Needed: a reusable fastener that holds two brick beams face to face in a pupil-built drone. Each drone uses 16, so 320,000 a year.

Measured from the plane where the beams meet, the same on both sides:
- hole 4.9 mm across half way through the beam, widening evenly to 4.965 at both counterbores;
- counterbore 6.2 mm across, from 0 to 0.8 mm;
- a second such counterbore from 7.0 to 7.8 mm, where the beam ends.

Requirements:
- Nothing may stand out of either beam.
- One thumb presses two joints home at once, with 30 N at most.
- It pulls apart by hand, many times over.
- A sideways knock shared by two arms, or a one-foot landing, pulls a joint with up to 12.9 N.
- It must stay in one beam by itself while the other is fitted, and must not rattle.

A part that snaps in and out for years needs a springy, slippery plastic, so it is moulded in acetal.

It is 15.5 mm long against 15.6 for two beams, so both ends stay below the faces. The middle collar, 6 x 1.5 mm, fills the two facing counterbores and stops the pin half way.

Each end is a 4.8 mm tube with a slot 1.1 mm wide and 6.3 long, which makes two prongs of about 25 N/mm. Their lips stand 5.4 mm across and spring in by 0.218 each at the hole's mouth, where the ramps work. The ramp in is 31°: with friction of 0.2, a pin takes 2 x 5.45 x tan 42.3° = 9.9 N to press home, and two need 20 N. The ramp out is steeper, 45°: against the 12.9 N pull a pin holds 2 x 5.45 x tan 56.3° = 16.3 N, which a hand can still overcome. A 35° ramp out would hold only 2 x 5.45 x tan 46.3° = 11.4 N, 1.5 N too little. If friction is only 0.1, the pin holds 2 x 5.45 x tan 50.7° = 13.3 N. Then there is almost no margin, so this must be tested.

Small ribs, 4.96 across, take up the play. The gate lies on a flat of the collar, 0.55 mm inside the counterbore, so its stub has room.

CAD program (FreeCAD, mm):

```python
"""Friction pin."""

import math
import FreeCAD as App
import Part
from FreeCAD import Vector

PIN_D, PIN_L, PIN_BORE = 4.8, 15.5, 3.1
PIN_COLLAR_D, PIN_COLLAR_H, PIN_LIP = 6, 1.5, 0.3
PIN_RAMP_IN, PIN_RAMP_OUT = 0.5, 0.3  # lengths along the pin; the ramp out is steeper, so that a knock doesn't pull the joint apart
PIN_SLOT_W, PIN_SLOT_L = 1.1, 6.3  # prongs of about 25 N/mm, so that a thumb presses an arm home
PIN_RIB_D, PIN_RIB_W = 4.96, 0.6
PIN_GATE_FLAT = 0.45  # a flat on the collar keeps the gate's stub off the counterbore
DRAFT, WALL_DRAFT = 0.6, 1

ORIGIN, Z = Vector(0, 0, 0), Vector(0, 0, 1)


def tan(angle):
    return math.tan(math.radians(angle))


def turned(points):
    """A profile in x and z, revolved about the z axis."""
    corners = [Vector(x, 0, z) for x, z in points]
    return Part.Face(Part.makePolygon(corners + corners[:1])).revolve(ORIGIN, Z, 360)


def pin_slot():
    """The slot in the upper end of a pin, cut through along y."""
    root, tip = PIN_L / 2 - PIN_SLOT_L + PIN_SLOT_W / 2, PIN_L / 2
    flare = (tip - root) * tan(WALL_DRAFT)
    y = -PIN_COLLAR_D
    a = Vector(-PIN_SLOT_W / 2, y, root)
    b = Vector(PIN_SLOT_W / 2, y, root)
    c = Vector(PIN_SLOT_W / 2 + flare, y, tip)
    d = Vector(-PIN_SLOT_W / 2 - flare, y, tip)
    bottom = Part.Arc(a, Vector(0, y, root - PIN_SLOT_W / 2), b).toShape()
    sides = [Part.LineSegment(p, q).toShape() for p, q in ((b, c), (c, d), (d, a))]
    return Part.Face(Part.Wire([bottom] + sides)).extrude(Vector(0, 2 * PIN_COLLAR_D, 0))


tip, r = PIN_L / 2, PIN_D / 2
crest, foot = tip - PIN_RAMP_IN, tip - PIN_RAMP_IN - PIN_RAMP_OUT

# a crescent on each prong, with a 31 degree ramp in and a 45 degree ramp out
lip = turned([(r - 0.45, foot - 0.1), (r - PIN_LIP - 0.1, foot - 0.1), (r, crest), (r - PIN_LIP, tip), (r - 0.45, tip)])
lip = lip.common(Part.makeBox(PIN_COLLAR_D, 2 * PIN_COLLAR_D, PIN_L, Vector(0.1, -PIN_COLLAR_D, 0)))
lip = lip.translated(Vector(PIN_LIP, 0, 0))

pin = turned([(PIN_BORE / 2 - tip * tan(DRAFT), 0), (PIN_COLLAR_D / 2, 0), (PIN_COLLAR_D / 2, PIN_COLLAR_H / 2), (r, PIN_COLLAR_H / 2), (r, crest - 0.1),
              (r - 0.12, tip), (PIN_BORE / 2, tip)])

# friction ribs
rib_l = foot - PIN_COLLAR_H
base = Vector(0, 0, PIN_COLLAR_H / 2)
ribs = Part.makeCylinder(PIN_RIB_D / 2, rib_l, base).cut(Part.makeCylinder(PIN_D / 2 - 0.2, rib_l, base))
ribs = ribs.common(Part.makeBox(PIN_COLLAR_D, PIN_RIB_W, rib_l, Vector(-PIN_COLLAR_D / 2, -PIN_RIB_W / 2, PIN_COLLAR_H / 2)))

pin = pin.multiFuse([lip, lip.rotated(ORIGIN, Z, 180), ribs]).removeSplitter()
pin = pin.cut(pin_slot())
pin = pin.fuse(pin.mirror(ORIGIN, Z)).removeSplitter()
pin = pin.cut(Part.makeBox(PIN_COLLAR_D / 2 + PIN_GATE_FLAT, 2 * PIN_COLLAR_D, PIN_COLLAR_H,
                           Vector(PIN_COLLAR_D / 2 - PIN_GATE_FLAT, -PIN_COLLAR_D, -PIN_COLLAR_H / 2)))

result = pin.removeSplitter()
Part.show(result)
```
